This flat plate is the backbone of a small camera quadcopter. Measure from its centre, x forward, y left.

- Motors hang below at (±52.65, ±55.5), each on four M2 screws on a 12 mm circle, in line with x and y, and each needs a 6 mm relief at its centre.
- The control board hangs below the centre on a 20, 25.5 or 30.5 mm square, the 25.5 also turned 45°. Its solder joints are bare, and antennas stand close by.
- Four 5 mm posts with M3 threads carry the plate from below at (40, 0), (0, ±31) and (−47.5, 0).
- On top, a battery plate is screwed down at (±21, ±19.5) and a camera base at (34, ±12), all M3, with no access from below. The base's front screws pass through at (56, ±12).
- The battery lead rises near (−36, 0).

Each motor pulls up with 6 N and should rise no more than 0.5 mm. The battery adds 10 N, the camera 6.4 N. We need 3,000 a year.

Thrust at four far corners asks for stiffness, while bare joints and antennas ask for an insulator that lets radio through. I take glass-epoxy laminate, 3.5 mm thick, and route it from sheet, turned 45° so that the weave runs along the arms. Glass wears cutters and its dust harms the lungs, so this takes carbide cutters and dust extraction. Every hole and countersink is cut from the top, so one set-up does it.

The outline is about 124 × 129 mm. Arms run from a central body to four-lobed motor pads, which leave 2 mm of rim outside the motor screws. The post screws are countersunk 1.25 mm deep to lie flush.

Where nobody can reach below, 4.25 mm holes take M3 press nuts. Their 4.68 mm knurl bites 0.2 mm into the laminate all round. A window and slots lighten the middle, and an opening at the tail passes the battery lead.

Stiffness decides the laminate. In phenolic, I estimate 1.1 mm of rise at a rear motor, which misses the target by 0.6 mm. The plate needs a laminate at least 1.1 / 0.5 = 2.2 times as stiff on the same outline, and still an insulator, so not carbon. Glass-epoxy has about 20 GPa along its weave against 7 for phenolic, which brings the rise to 1.1 × 7 / 20 ≈ 0.4 mm, within the 0.5 allowed. The weave must then run along the arms, so the plate is routed turned 45° on the sheet: at 45° to the weave, glass-epoxy has only about 12 GPa, and the rise would be 1.1 × 7 / 12 ≈ 0.6 mm. The price is weight: at 1.85 g/cm³, the plate's 19.9 cm³ come to about 37 g, some 9 g more than in phenolic.

CAD program (CadQuery, mm):

```python
"""Main plate."""

from math import radians, sin, sqrt, tan
import cadquery as cq

WHEELBASE = 153
MOTOR_Y = 55.5
MOTOR_X = sqrt((WHEELBASE / 2) ** 2 - MOTOR_Y ** 2)
MOTORS = [(sx * MOTOR_X, sy * MOTOR_Y) for sx in (1, -1) for sy in (1, -1)]
PLATE_T = 3.5  # glass-epoxy, its weave at 45 degrees to x and y, along the arms
NOSE_POST_X, TAIL_POST_X, SIDE_POST_Y = 40, -47.5, 31
POSTS = [(NOSE_POST_X, 0), (0, SIDE_POST_Y), (0, -SIDE_POST_Y), (TAIL_POST_X, 0)]
CLEAR_M2 = 2.2
CLEAR_M3 = 3.2
SINK_M3, SINK_M2 = 5.7, 3.2  # countersinks, 90 degrees
PAD = [(-9.2, -4.2, 5), (-9.1, 3.2, 3.1), (-3.4, 3.4, 2), (-3.2, 9.1, 3.1), (3.2, 9.1, 3.1), (3.4, 3.4, 2), (9.1, 3.2, 3.1),
       (9.1, -3.2, 3.1), (3.4, -3.4, 2), (3.2, -9.1, 3.1), (-3.8, -9.3, 5)]  # four lobes, outward from the motor
TAIL_LOOP = [(-51.3, 9.5, 4.5), (-26, 19.2, 5)]
SIDE_RAIL = [(-18, 27.5, 9), (0, 37.6, 19), (18, 27.5, 9)]
PRONG = [(37.8, 33.3, 3), (61.6, 12.2, 3.6), (45.4, 0, 2)]
MOTOR_PCD, MOTOR_RELIEF = 12, 6  # four M2 on a 12 circle: motors 1806 to 2006
BOARD_SQUARES = (20, 25.5, 30.5)  # standard control-board patterns; 25.5 also turned 45 degrees
BATTERY_NUTS = [(sx * 21, sy * 19.5) for sx in (1, -1) for sy in (1, -1)]
BASE_X, BASE_HOLE_X, BASE_HOLE_Y = 45, 11, 12
PRONG_X = BASE_X + BASE_HOLE_X
BASE_NUTS = [(BASE_X - BASE_HOLE_X, sy * BASE_HOLE_Y) for sy in (1, -1)]
NUT_HOLE = 4.25  # its knurl cuts 0.2 into the laminate all round; 4.4 at least from any edge
WINDOW, WINDOW_R = 15, 2
CROSS_SLOTS = [(-27, 3.2), (22.7, 2.4)]  # x, width
STRAP_SLOT_L = 21.5
LONG_SLOT_Y, LONG_SLOT = 13.6, (17, 2.4)
TAIL_OPENING = [(-45, 3.2, 1.2), (-45, 7, 1.2), (-31, 11, 1.5)]
TAIL_EYE_X = -42.3
SIDE_OPENING = [(-11.5, 21, 1.2), (-10.5, 23.7, 2), (-4.5, 26.8, 4), (4.5, 26.8, 4), (10.5, 23.7, 2), (11.5, 21, 1.2)]
OUTER_OPENING = [(34.8, 30, 1.2), (52.8, 14.6, 1.2), (48, 13.3, 3), (39.5, 13.3, 2), (37, 16.5, 2), (30.6, 16.7, 2.5), (28.8, 23.5, 6)]
INNER_OPENING = [(29.7, 3.8, 1.2), (42, 3.8, 2), (50.5, 9.2, 1.2), (38.5, 9.2, 2), (36, 7.7, 2), (29.7, 7, 1.2)]


def rounded(corners):
    """A closed wire with straight sides through corners (x, y, radius)."""
    points, turns, edges = [cq.Vector(x, y) for x, y, _ in corners], [], []
    for i, (p, (_, _, r)) in enumerate(zip(points, corners)):
        back, on = (points[i - 1] - p).normalized(), (points[(i + 1) % len(points)] - p).normalized()
        half = back.getAngle(on) / 2
        turns.append((p + back * (r / tan(half)), p + (back + on).normalized() * (r / sin(half) - r), p + on * (r / tan(half))))
    for turn, following in zip(turns, [*turns[1:], turns[0]]):
        edges.append(cq.Edge.makeThreePointArc(*turn))
        edges.append(cq.Edge.makeLine(turn[-1], following[0]))
    return cq.Wire.assembleEdges(edges)


def flipped(corners):
    return [(x, -y, r) for x, y, r in corners]


def symmetric(half):
    """The whole outline of a shape whose left half is given."""
    return [*half, *flipped([c for c in half if c[1]])[::-1]]


def board_holes():
    """The M2 holes of the control-board patterns."""
    small, middle, _ = (side / 2 for side in BOARD_SQUARES)
    turned_square = [(middle * sqrt(2) * c, middle * sqrt(2) * s) for c, s in ((1, 0), (0, 1), (-1, 0), (0, -1))]
    return [(sx * h, sy * h) for h in (small, middle) for sx in (1, -1) for sy in (1, -1)] + turned_square


def motor_holes():
    return [(x + MOTOR_PCD / 2 * c, y + MOTOR_PCD / 2 * s) for x, y in MOTORS for c, s in ((1, 0), (0, 1), (-1, 0), (0, -1))]


def plain_m3_holes():
    """The largest control-board pattern, and the nose prongs' holes."""
    half = BOARD_SQUARES[2] / 2
    return [(x, sy * y) for x, y in ((half, half), (-half, half), (PRONG_X, BASE_HOLE_Y)) for sy in (1, -1)]


def main_plate_outline():
    rear_pad, front_pad = ([(sx * (MOTOR_X + a), MOTOR_Y + b, r) for a, b, r in PAD] for sx in (-1, 1))
    return rounded(symmetric([*TAIL_LOOP, *rear_pad[::-1], *SIDE_RAIL, *front_pad, *PRONG]))


def main_plate_openings():
    h = WINDOW / 2
    wires = [
        rounded([(h, h, WINDOW_R), (-h, h, WINDOW_R), (-h, -h, WINDOW_R), (h, -h, WINDOW_R)]),
        rounded(symmetric([(TAIL_EYE_X, 0, 4), *TAIL_OPENING])),
    ]
    for opening in (SIDE_OPENING, OUTER_OPENING, INNER_OPENING):
        wires += [rounded(opening), rounded(flipped(opening))]
    openings = cq.Workplane("XY").newObject(wires).toPending()
    for x, width in CROSS_SLOTS:
        openings = openings.pushPoints([(x, 0)]).slot2D(STRAP_SLOT_L, width, 90)
    return openings.pushPoints([(0, LONG_SLOT_Y), (0, -LONG_SLOT_Y)]).slot2D(*LONG_SLOT).extrude(PLATE_T)


plate = (
    cq.Workplane("XY")
    .newObject([main_plate_outline()])
    .toPending()
    .extrude(PLATE_T)
    .cut(main_plate_openings())
)

result = (
    plate.faces(">Z")
    .workplane(origin=(0, 0, PLATE_T))
    .pushPoints(MOTORS)
    .hole(MOTOR_RELIEF)
    .pushPoints(motor_holes())
    .hole(CLEAR_M2)
    .pushPoints(board_holes())
    .cskHole(CLEAR_M2, SINK_M2, 90)
    .pushPoints(plain_m3_holes())
    .hole(CLEAR_M3)
    .pushPoints(POSTS)
    .cskHole(CLEAR_M3, SINK_M3, 90)
    .pushPoints([*BATTERY_NUTS, *BASE_NUTS])
    .hole(NUT_HOLE)
)
```
